This gear drives a 1.4 t robot carriage along a floor track, from an upright gearbox shaft to a rack on the bed.

- Rack: hardened, helical, normal module 3, pitch 10 mm along the track, 29 mm high; it needs a right-hand gear.
- Shaft: 32 mm, with a key 10 mm wide and an M10 thread in its end. It stands out 26.5 mm below its shoulder, which is level with the rack's top.
- The shaft's axis lies 44.6 mm from the rack's pitch line and can be shifted by 4 mm either way.
- The gearbox gives up to 250 rpm and bears 260 N m.
- The carriage must reach 1 m/s. Thrust is 1.6 kN in normal running and 4.5 kN at peak, in both directions.
- Oiled by a felt wheel; some welding dust.
- Yearly need: 100.

Speed and torque bracket the tooth count. At 250 rpm, 1 m/s needs at least 240 mm a turn, or 24 teeth. At 4.5 kN, 260 N m allows a radius of 58 mm, or 36 teeth. The shaft's place narrows that to 26 to 30. I take 28: 280 mm a turn, 214 rpm at full speed, and 4,500 × 0.0446 = 200 N m at peak.

The helix follows from module and pitch: cos β = 3π / 10, so 19.5°. The gear is 27 mm wide, 0.5 more than the shaft's length, so an end washer clamps the gear and not the shaft.

By Lewis, a tooth sees about 4,500 / (27 × 3 × 0.35) = 160 MPa. The rack is hard, so the flanks must be too: 42CrMo4, turned, broached for the key, hobbed and induction hardened, with the bore ground afterwards. The teeth are thinned by 0.15 mm for play.

CAD program (FreeCAD, mm):

```python
"""Track pinion."""

import math
import FreeCAD as App
import Part
from FreeCAD import Vector

Z = Vector(0, 0, 1)
KEY = (10, 3.3)  # DIN 6885, by shaft: width, depth in the hub
LEAD_IN = 0.5


def keyway(d, z0, z1):
    width, depth = KEY
    return Part.makeBox(d / 2 + depth, width, z1 - z0, Vector(0, -width / 2, z0))


def turned(outside, inside, length, edge=LEAD_IN):
    """A ring about Z, with lead-ins on its edges."""
    points = [
        (inside + edge, 0), (outside - edge, 0),
        (outside, edge), (outside, length - edge),
        (outside - edge, length), (inside + edge, length),
        (inside, length - edge), (inside, edge),
    ]
    corners = [Vector(r, 0, z) for r, z in points]
    return Part.Face(Part.makePolygon(corners + corners[:1])).revolve(Vector(), Z, 360)


def polar(radius, angle):
    return Vector(radius * math.cos(math.radians(angle)), radius * math.sin(math.radians(angle)), 0)


def flank_slope(helix):
    """Of teeth with a pressure angle of 20 degrees, seen along the gear's axis."""
    return math.tan(math.radians(20)) / math.cos(math.radians(helix))


def pitch_radius(module, teeth, helix=0):
    return module * teeth / 2 / math.cos(math.radians(helix))


def involute(module, teeth, backlash, helix):
    """A gear's section with a tooth on +x; its tips stand a little proud of the blank."""
    pitch = pitch_radius(module, teeth, helix)
    base, tip, root = pitch / math.hypot(1, flank_slope(helix)), pitch + 1.1 * module, pitch - 1.25 * module
    roll = lambda r: math.degrees(math.tan(math.acos(min(base / r, 1))) - math.acos(min(base / r, 1)))
    half = lambda r: 90 / teeth - math.degrees(backlash / 2 / pitch) + roll(pitch) - roll(r)
    low, edges = max(base, root), []
    for k in range(teeth):
        mid = 360 * k / teeth
        right, left = [[polar(r, mid + side * half(r)) for r in (low, (low + tip) / 2, tip)] for side in (-1, 1)]
        root_right, root_left = polar(root, mid - half(low)), polar(root, mid + half(low))
        if low > root:
            edges.append(Part.makeLine(root_right, right[0]))
        edges.append(Part.Arc(*right).toShape())
        edges.append(Part.makeLine(right[2], left[2]))
        edges.append(Part.Arc(*left[::-1]).toShape())
        if low > root:
            edges.append(Part.makeLine(left[0], root_left))
        edges.append(Part.makeLine(root_left, polar(root, mid + 360 / teeth - half(low))))
    return Part.Wire(edges)


def helical_teeth(module, teeth, backlash, length, helix):
    """Right-handed."""
    turn = length * math.tan(math.radians(helix)) / pitch_radius(module, teeth, helix)
    sweep = Part.BRepOffsetAPI.MakePipeShell(Part.Wire([Part.makeLine(Vector(), Z * length)]))
    sweep.setAuxiliarySpine(Part.makeHelix(2 * math.pi / turn * length, length, 1), True, 0)
    sweep.add(involute(module, teeth, backlash, helix))
    sweep.build()
    sweep.makeSolid()
    return sweep.shape()


TRACK_SHAFT = 32
RACK_PITCH = 10
RACK_MODULE = 3
RACK_HELIX = math.degrees(math.acos(math.pi * RACK_MODULE / RACK_PITCH))
PINION_TEETH = 28
PINION_W = 27
TRACK_BACKLASH = 0.15

blank = turned(pitch_radius(RACK_MODULE, PINION_TEETH, RACK_HELIX) + RACK_MODULE, TRACK_SHAFT / 2, PINION_W)
blank.rotate(Vector(), Z, 180 / PINION_TEETH)  # its seam meets both ends between teeth

pinion = blank.common(helical_teeth(RACK_MODULE, PINION_TEETH, TRACK_BACKLASH, PINION_W, RACK_HELIX))
pinion = pinion.cut(keyway(TRACK_SHAFT, 0, PINION_W))

result = pinion.removeSplitter()
Part.show(result)
```
